- A robot's hollow shoulder ball rolls round a shaft, so it has a slot. The shaft itself turns to swing the arm forward, and the ball and this piece turn with it. This piece hides the slot from inside.
- Datum: the ball's centre. The shaft comes in level from the torso.
- Slot: 30 mm wide. With the arm hanging it runs from the shaft up to 70 degrees above it, plus its round ends. Nothing inside may show then. With the arm lifted 70 degrees, the part that faces the floor may stay open.
- Ball: inner wall at 40.3 mm radius.
- Shaft: 28 mm across up to 34 mm from the datum, then a 24 mm spigot up to 31 mm, where a fork 25 mm high is screwed on. The fork reaches 37.3 mm radius within 18 mm of the mid-plane, and 37.8 mm beyond.
- The arm's servo cradle and cable lie below the shaft.
- No load but its own weight. 120 a year.

Within 18 mm of the mid-plane there are 3 mm between fork and ball. I give the visor a spherical wall of 1.7 mm, from 37.6 to 39.3 mm radius, which leaves 1 mm for the ball to turn past and 0.3 mm at the fork. A wall of 2 mm would leave nothing at the fork, whose corners reach 37.3 mm at the visor's edges, so a print that came out slightly tight would sit on them. For a cover without load 1.7 mm is enough. A thin piece of a sphere with a seat in it is easily printed in nylon, and painted to match the outside.

It is 36 mm wide and so overlaps the slot by 3 mm on each side. It reaches from 35 degrees below the shaft to 100 above. The slot's round ends add about 22 degrees, so the cover laps them by 8 degrees or more with the arm hanging. It goes no lower, to leave room for the cradle and the cable.

It needs no screws. A 2.7 mm floor with a 24.4 mm hole slips over the spigot and is held between the shaft's shoulder and the fork. Two small lips, 25.4 mm apart, grip the fork's edges and keep it from turning.

The floor is 0.3 mm thinner than the spigot is long. If it were the full 3 mm, a print 0.1 mm over size, or paint on the floor, would keep the fork off the shaft's end; its screws would then clamp nylon, which creeps, and the arm would work loose. For the same reason the floor is masked when the visor is painted. The visor has 0.3 mm of play along the shaft, which the 1 mm to the ball can spare.

The part in CadQuery (millimetres):

```python
"""Visor. Closes the slot of the shoulder ball from inside."""

import math
import cadquery as cq

FORK_DEPTH = 26
FORK_W = 25
FORK_WEB = 5
FORK_BACK = -FORK_DEPTH - FORK_WEB
SHAFT_HEAD = 28
SHAFT_SPIGOT = (24, 3)
SEAT_PLAY = 0.3  # the floor is thinner than the spigot is long, and free of paint, so that the fork meets the shaft's end
VISOR_R, VISOR_W, VISOR_SWEEP = (37.6, 39.3), 36, (-35, 100)  # the fork's corners reach 37.3


def spigot_seat(body):
    """Bore for the pivot shaft's spigot, and two lips that key on the fork."""
    lips = (
        cq.Workplane("YZ", origin=(FORK_BACK - 1, 0, 0))
        .pushPoints([(0, FORK_W / 2 + 1.4), (0, -FORK_W / 2 - 1.4)])
        .rect(20, 2.4)
        .extrude(3.5)
    )
    bore = cq.Workplane("YZ", origin=(FORK_BACK, 0, 0)).circle((SHAFT_SPIGOT[0] + 0.4) / 2).extrude(-20)
    head = (
        cq.Workplane("YZ", origin=(FORK_BACK - SHAFT_SPIGOT[1] + SEAT_PLAY, 0, 0))
        .circle((SHAFT_HEAD + 0.6) / 2)
        .extrude(-20)
    )
    return body.union(lips).cut(bore).cut(head)


def edge(angle):
    return (-60 * math.cos(math.radians(angle)), 60 * math.sin(math.radians(angle)))


room = (
    cq.Workplane("XY")
    .sphere(VISOR_R[0])
    .intersect(cq.Workplane("XY", origin=(FORK_BACK, 0, 0)).box(100, 100, 100, centered=(False, True, True)))
)
middle = sum(VISOR_SWEEP) / 2
sector = (
    cq.Workplane("XZ")
    .polyline([(0, 0), edge(VISOR_SWEEP[0]), edge(middle - 22), edge(middle + 22), edge(VISOR_SWEEP[1])])
    .close()
    .extrude(VISOR_W / 2, both=True)
)

result = spigot_seat(cq.Workplane("XY").sphere(VISOR_R[1]).cut(room).intersect(sector))
```
